This part joins a drone's arm tube to its folding hinge. Datum: the arm's axis, level with the hinge pin; x runs outward.

- Arm tube: 25 mm outside, 23 mm inside.
- Pin: 5 mm, square to the arm, 11.5 mm off the axis on the folding side. It turns in two flanged bushes, 7 mm outside, 6 mm long including a 1 mm flange, between ears 21.9 mm apart.
- The arm folds by 108° in front and 113° at the rear, where a wall between the ears, 5.95 mm from the pin, stops the knuckle's outer flat.
- A fixed tongue covers 124° of the opposite side up to x = 23, its inner face 14.4 to 14.6 mm from the axis.
- A locking sleeve surrounds both. Its bore radius falls from 18.4 mm at x = 8 to 17.6 mm at x = 19.5, then widens to 17.8 mm at x = 46. Its catch, 40° wide and at x = 17 to 20 when locked, reaches in to 16.3 mm. It turns 90° to unlock, then slides outward.
- A ring of 28.8 mm bore goes over the outer end.
- Four leads pass through, within an 8 mm circle, in a rubber grommet that seals the arm. It is 13.7 mm across at x = 7 and 16.6 mm at x = 10, with a 21 mm collar from there to x = 12, inside the tube.
- Full thrust: 14 N m across the pin, 6 N m about it.
- 80,000 a year, one part for all arms.

At 80,000 a year, with lugs and curved bands on a hollow body, this is a die casting in A380. The die opens along the pin, with a slide at each end. The tube's seat is bored and the bush hole reamed afterwards.

The tube is bonded 35 mm deep in a 25.1 mm bore. Outside, the barrel is 28.6 mm, which leaves a 1.75 mm wall and passes under the ring.

The knuckle is 19.6 mm long and fills the space between the ears, less flanges and play. The bushes' middles then lie 15.6 mm apart, so 14 N m loads each with about 900 N, or 30 MPa over 5 × 6 mm.

Two raised bands, 139° wide, lie under the sleeve opposite the tongue. The inner one bears in the locked sleeve's cone; the outer one has 0.16 to 0.19 mm of play and only steadies the sleeve. The inner band's edge also meets the catch after its 90° turn and so ends the twist. A third band, on the tongue's side, rests on the tongue's inner face and stops the arm when open.

The inner end narrows from 16 mm to a 13 mm hole, which squeezes the leads' grommet.

CAD program (build123d, mm):

```python
"""Hinge plug."""

from math import copysign, radians, tan
from build123d import *

SIDES = (-1, 1)  # both ways along the pin
DRAFT = 1
TUBE_D = 25
NECK_END = 5.5
PIN_Y = 11.5
LUG_R = 5.7
LUG_STOP = 5.95
LUG_Z = 9.8
BUSH_D = 7
LOCK_R = 17.5
BARREL_R = 14.3
CATCH_ARC = 40
LOCK_TAPER = 4
LOCK_WAIST = 19.5
TONGUE_SEAT = (16, 22.5)
PLUG_SPAN = (7, 45)
PLUG_LANDS = ((8.2, 19), (27.5, 30.5))
TUBE_START = 10
SLEEVE_TWIST = 90


def circles(d, at=((0, 0),)):
    with BuildSketch() as sketch:
        with Locations(*at):
            Circle(d / 2)
    return sketch.sketch


def prism(sketch, start, end, angle=0, on=Plane.XY):
    """The sketch drawn from start to end along the plane's normal; it narrows by the draft angle on its way."""
    solids, way = [], Vector(0, 0, end - start)
    for face in sketch.faces():
        with BuildPart() as part:
            extrude(face, way.length, dir=way)
            if angle:
                draft(part.faces().sort_by(Axis.Z)[1:-1], Plane((0, 0, 0), z_dir=way), angle)
        solids.append(on.offset(start).location * part.solid())
    return Part(solids)


def pocket(*extrusion, **more):
    add(prism(*extrusion, **more), mode=Mode.SUBTRACT)


def barrel(profile, arc=360, middle=0):
    """(x, radius) revolved about X; angles count from +Y toward +Z."""
    with BuildPart() as part:
        with BuildSketch(Plane.XY.rotated((middle - arc / 2, 0, 0))):
            Polygon(*profile, align=None)
        revolve(axis=Axis.X, revolution_arc=arc)
    return part.part


def lock_cone(x):
    return LOCK_R + 0.1 + (LOCK_WAIST - x) * tan(radians(LOCK_TAPER))


def tongue_inside(x):
    return BARREL_R + 0.1 + (x - NECK_END) * tan(radians(0.8))


def along(radius, *stations):
    return [(x, radius(x)) for x in stations]


def knuckle(radius, tail):
    """Half round about the pin; its tail, given from the pin, runs from the outer side to the inner."""
    with BuildSketch() as outline:
        with BuildLine():
            Polyline((0, radius), *tail, (0, -radius))
            ThreePointArc((0, -radius), (copysign(radius, -tail[0][0]), 0), (0, radius))
        make_face()
    return Pos(0, PIN_Y) * outline.sketch


PLUG_BORE = TUBE_D / 2 + 0.05
stock = 0

start, end = PLUG_SPAN
with BuildPart() as plug:
    add(barrel([(start, 0), (start, BARREL_R - 0.5), (start + 0.5, BARREL_R), (end - 0.3, BARREL_R), (end, BARREL_R - 0.2), (end, 0)]))
    for (x0, x1), radius in zip(PLUG_LANDS, (lock_cone, lambda x: LOCK_R)):  # opposite the tongue: the first bears in the sleeve and ends its twist, the second steadies it
        add(barrel([(x0 - 0.8, 14), *along(radius, x0, x1), (x1 + 0.8, 14)], 2 * (180 - SLEEVE_TWIST) - CATCH_ARC - 1))
    add(barrel([(TONGUE_SEAT[0] - 1, 14), *along(tongue_inside, *TONGUE_SEAT), (TONGUE_SEAT[1] + 1, 14)], 90, 180))  # the open stop
    lug = knuckle(LUG_R, [(2.5, LUG_STOP), (TUBE_START, LUG_STOP), (TUBE_START, -LUG_R)])
    under_sleeve = barrel([(-start, 0), (-start, 22), (0.5, 22), (NECK_END - 0.3, LOCK_R - 0.02), (end, LOCK_R - 0.02), (end, 0)])
    for s in SIDES:
        add(prism(lug, 0, s * LUG_Z, DRAFT) & under_sleeve)
    add(barrel([(start - 0.1, 0), (start - 0.1, 6.5), (TUBE_START, 8), (TUBE_START, PLUG_BORE - 2.5 * stock), (end - 0.6, PLUG_BORE - stock), (end, PLUG_BORE + 0.6 - stock), (end, 0)]), mode=Mode.SUBTRACT)
    for s in SIDES:
        pocket(circles(BUSH_D - 3 * stock, [(0, PIN_Y)]), s * LUG_Z, 0, 1.5 if stock else 0)

result = plug.part
```
